- Holds a 0.5 mm nylon mesh flat over the dirt tray of a pool robot; lifted out and rinsed by the owner.
- Tray wall at the frame's level, half outline from the robot's centre: (53, −193), (150, −66), (186, −52), (186, 63), (120, 166) mm; corner radii 15, 48 (hollow), 2, 7, 21. A ledge 1.8 mm wide runs round it.
- The mesh ends 4 mm inside that wall.
- A soft seal will sit on the frame's outer edge; its foot is 2.4 mm wide and 1.6 mm high.
- Suction: up to 0.05 bar, upward.
- The cover's inside is roughly 65 to 75 mm above the ledge at x = ±40, y = ±35 and ±105, and can take load there.
- Fourteen ribs in the cover, spread round the tray wall, reach about 9 mm in from it. They end 3.2 mm above the ledge and can take load too.
- Chlorinated water. 40,000 a year.

At 0.05 bar a clogged filter of about 0.1 m² is pushed up with some 500 N. No thin frame spans 370 mm under that, so the load goes into the cover: eight cross-shaped posts rise from the bars to 0.5 mm below it, and the cover's ribs, 0.2 mm above the rim, hold that down. Without them some 145 mm of frame would overhang the posts at each side.

The frame is PP, moulded onto the mesh, which the mould's halves clamp in every window. PP stands chlorine and flexes when the owner pulls it out.

The rim is 3 mm thick and about 9 mm wide, with 0.8 mm of play to the wall. Four bars each way, 8 mm wide, hold the mesh; the largest window, at the front, is about 72 × 74 mm. A 2.2 mm rib on each bar makes it 12 mm deep, on the clean side, where it catches no leaves. A rebate along the rim's upper edge takes the seal's foot. The sag between the posts, and from them to the rim, is to be tested.

CAD program (CadQuery, mm):

```python
"""Filter frame."""

import math
import cadquery as cq

WALL = 3
NOSE, TAIL, SIDE = -196, 170, 189.5
PLAN = [(55, NOSE), (152, -69), (SIDE, -55), (SIDE, 64), (122, TAIL)]
PLAN_RADII = [18, -45, 5, 10, 24]  # negative: a hollow corner
SEAM = 73
NOSE_SEAM = 61
BASE_DRAFT = 3
DOME = [(-215, 79, 75, 55), (-165, 106, 101, 79), (-115, 124, 119, 95), (-60, 133, 127, 99), (0, 135, 129, 100), (60, 134, 127, 99), (125, 126, 119, 91), (185, 109, 102, 75)]  # y, height at x = 0, 100, 200
FILTER_Z = 57
FILTER_T = 3
FILTER_RIM = 10
FILTER_PLAY = 0.8
MESH_T = 0.5
MESH_INSET = 4
FILTER_LIP = [(1.4, FILTER_PLAY, 2.4), (FILTER_T, FILTER_PLAY, 2.4), (4, 0.1, 1.6), (5.4, -0.9, 1.5), (6.4, -0.9, 1)]  # height, inset from the base's wall, thickness
FILTER_BARS_X, FILTER_BARS_Y, FILTER_BAR = (-105, -40, 40, 105), (-105, -35, 35, 105), 8
FILTER_POSTS = [(40, -105), (40, -35), (40, 35), (40, 105)]
COLLAR_Z = 137
FAR = 300


def tan(degrees):
    return math.tan(math.radians(degrees))


def pairs(places):
    """Each place, and its twin on the other side."""
    return [(s * x, y) for x, y in places for s in (1, -1)]


def whole(half):
    """A symmetric outline from its half at +x."""
    return [*half, *[(-x, y) for x, y in reversed(half)]]


def shifted(points, d):
    """A polygon with every side moved inward by d."""
    p = [cq.Vector(*q) for q in points]
    way = math.copysign(1, sum(a.cross(b).z for a, b in zip(p, p[1:] + p[:1])))
    n = [cq.Vector(0, 0, way).cross(b - a).normalized() for a, b in zip(p, p[1:] + p[:1])]
    return [(q + (u + v) * (d / (1 + u.dot(v)))).toTuple()[:2] for q, u, v in zip(p, n[-1:] + n[:-1], n)]


def outline(points, radii, z=0.0):
    """A polygon at height z with a radius at each corner."""
    corners = [cq.Vector(x, y, z) for x, y in points]
    face = cq.Face.makeFromWires(cq.Wire.makePolygon(corners, close=True))
    for corner, r in zip(corners, radii):
        vertex = min(face.Vertices(), key=lambda v: (v.Center() - corner).Length)
        face = face.fillet2D(r, [vertex])
    return cq.Workplane("XY", origin=(0, 0, z)).newObject([face.outerWire()]).toPending()


def plan_corners(inset, nose=0.0, wall=0.0):
    """The body's corners and their radii; nose draws the narrow end in, where the seam lies lower."""
    half = [(PLAN[0][0] - nose * 0.5, NOSE + nose), *PLAN[1:]]
    radii = [max(r - wall, 1) if r > 0 else wall - r for r in PLAN_RADII]
    return shifted(whole(half), inset + wall), radii + radii[::-1]


def dome(rise=0.0):
    """All that lies under the cover's crown."""
    sections = []
    for y, crown, mid, rim in DOME:
        section = (
            cq.Workplane("XZ", origin=(0, y, 0))
            .spline(
                [(x, z + rise) for x, z in ((-200, rim), (-100, mid), (0, crown), (100, mid), (200, rim))],
                tangents=[(100, 1.6 * (mid - rim)), (100, 1.6 * (rim - mid))],
            )
            .lineTo(200, 20)
            .lineTo(-200, 20)
            .close()
        )
        sections.append(section.val())
    return cq.Workplane(obj=cq.Solid.makeLoft(sections))


def filter_corners(inset):
    """The filter's outline, that far inside the base's wall."""
    return plan_corners((SEAM - FILTER_Z) * tan(BASE_DRAFT), (NOSE_SEAM - SEAM) * tan(BASE_DRAFT), WALL + inset)


def make_filter_mesh():
    return outline(*filter_corners(MESH_INSET)).extrude(MESH_T)


def make_posts(*size):
    """Upright plates of that size at the foot, one at each post."""
    return (
        cq.Workplane("XY", origin=(0, 0, FILTER_T - 1))
        .pushPoints(pairs(FILTER_POSTS))
        .rect(*size)
        .extrude(COLLAR_Z - FILTER_Z - (FILTER_T - 1), taper=0.5)
    )


def make_bars(width, high):
    """Crossing bars, longer than the filter."""
    along = cq.Workplane("XY").pushPoints([(x, 0) for x in FILTER_BARS_X]).rect(width, 2 * FAR).extrude(high, taper=1)
    across = cq.Workplane("XY").pushPoints([(0, y) for y in FILTER_BARS_Y]).rect(2 * FAR, width).extrude(high, taper=1)
    return along.union(across)


def make_filter_frame():
    """A rim and ribbed bars over the mesh, whose underside is z = 0. Posts reach up to the cover, which takes the suction."""
    props = (
        make_posts(10, 2.9)
        .union(make_posts(2.9, 10))
        .intersect(dome(-WALL * 1.05 - 0.5).translate((0, 0, -FILTER_Z)))
    )

    inside = cq.Solid.makeLoft(
        [outline(*filter_corners(FILTER_RIM - d), z).val() for z, d in ((-1, 1), (FILTER_T + 10, 0.6))], True
    )
    grid = (
        make_bars(FILTER_BAR, FILTER_T)
        .union(make_bars(2.2, FILTER_T + 9))
        .intersect(cq.Workplane(obj=inside))
    )

    z, inset, thick = FILTER_LIP[0]  # the rim's low edge is for the seal's foot
    return (
        outline(*filter_corners(inset))
        .extrude(z)
        .union(outline(*filter_corners(inset + thick)).extrude(FILTER_T))
        .cut(outline(*filter_corners(FILTER_RIM)).extrude(FILTER_T))
        .union(grid)
        .union(props)
        .cut(make_filter_mesh())
    )


result = make_filter_frame()
```
